Behind the cameras of a tilting ball, this half shell closes the housing and carries the weight that balances it. From the ball's centre, with x along the tilt axis and z up, the yoke allows a radius of 122.5 mm and flat sides at x = ±89.5. The weight is a brass disc, 60 mm across, 14 mm thick and 0.34 kg, with two M3 screws 20 mm apart; it belongs on a line that points backwards and 27° down, as far out as possible. The front half meets this one at the middle plane and sends M3 screws in at (±78, -64), (0, -98) and (0, 108). Hubs 64 mm square fill the sides, with M3 threads 32 mm behind the centre at (±78, 16). Once the ball is closed, its seams, also those round the hubs, get a bead of peelable sealant against the rain. Expect 3 g, rain and salt; 40 a year.

Balance sets the main feature. The brass disc's outer face lies 110 mm from the centre, where its rim is at 114 mm and clears the shell's inside at 118. Its middle is then 103 mm out and gives 0.34 x 9.81 x 0.103 = 0.34 N m of balancing moment.

The disc sits on a round boss, 34 mm across, that grows from the skin. Threads cut in nylon would wear, so the boss has two 4 mm holes, 8 mm deep, for heat-set M3 inserts. Four more inserts sit in 11 mm bosses at the middle plane for the front half's screws.

I sinter the shell in PA12, as 40 a year don't pay for a mould. It has a 121 mm radius, flats at 88 mm and a 3 mm skin. The sides are cut out to 64.4 mm round the hubs, and two screws in deep wells hold the shell to them. It is painted white outside and black inside.

The part in CadQuery (millimetres):

```python
"""Ball rear."""

import math
import cadquery as cq

CLEAR = {2.5: 2.9, 3: 3.4, 4: 4.5, 5: 5.5, 6: 6.6, 8: 9}
BALL_R, BALL_HALF, SHELL_T = 121, 88, 3
HUB_W = 64
SHELL_SCREW = (78, 16)
SEAM_SCREWS = [(-78, -64), (78, -64), (0, -98), (0, 108)]
TRIM_SEAT = 110
TRIM_ANGLE = -27


def drill(points, d, y, depth):
    """Cylinders at (x, z) points, from y down towards the seam."""
    return cq.Workplane("XZ", origin=(0, y, 0)).pushPoints(points).circle(d / 2).extrude(depth)


def ball(r, half):
    """A sphere with two flat sides across x."""
    edge = math.sqrt(r * r - half * half)
    return (
        cq.Workplane("XY")
        .moveTo(-half, edge)
        .threePointArc((0, r), (half, edge))
        .lineTo(half, 0)
        .lineTo(-half, 0)
        .close()
        .revolve(360, (0, 0, 0), (1, 0, 0))
    )


def at_trim(tool):
    return tool.rotate((0, 0, 0), (1, 0, 0), TRIM_ANGLE)


TRIM_SCREWS = [(0, -10), (0, 10)]

to_hubs = [(s * SHELL_SCREW[0], SHELL_SCREW[1]) for s in (-1, 1)]
room = (
    ball(BALL_R - SHELL_T, BALL_HALF - SHELL_T)
    .cut(drill(to_hubs, 11, BALL_R, BALL_R - HUB_W / 2))
    .cut(drill(SEAM_SCREWS, 11, BALL_R, BALL_R + 1))
    .cut(at_trim(drill([(0, 0)], 34, BALL_R, BALL_R - TRIM_SEAT)))  # leaves the trim weight's seat
)

rear_half = cq.Workplane("XY").box(3 * BALL_R, 3 * BALL_R, 3 * BALL_R, centered=(True, False, True))
hub_openings = (
    cq.Workplane("XY")
    .pushPoints([(s * (BALL_HALF - SHELL_T / 2), 0) for s in (-1, 1)])
    .box(SHELL_T + 0.4, HUB_W + 0.4, HUB_W + 0.4)
)

part = (
    ball(BALL_R, BALL_HALF)
    .cut(room)
    .intersect(rear_half)
    .cut(hub_openings)
    .cut(drill(to_hubs, 6.4, BALL_R, BALL_R - HUB_W / 2 - 4))
    .cut(drill(to_hubs, CLEAR[3], HUB_W / 2 + 4, 4))
    # for heat-set inserts
    .cut(drill(SEAM_SCREWS, 4, 8, 8))
    .cut(at_trim(drill(TRIM_SCREWS, 4, TRIM_SEAT + 8, 8)))
)

result = part
```
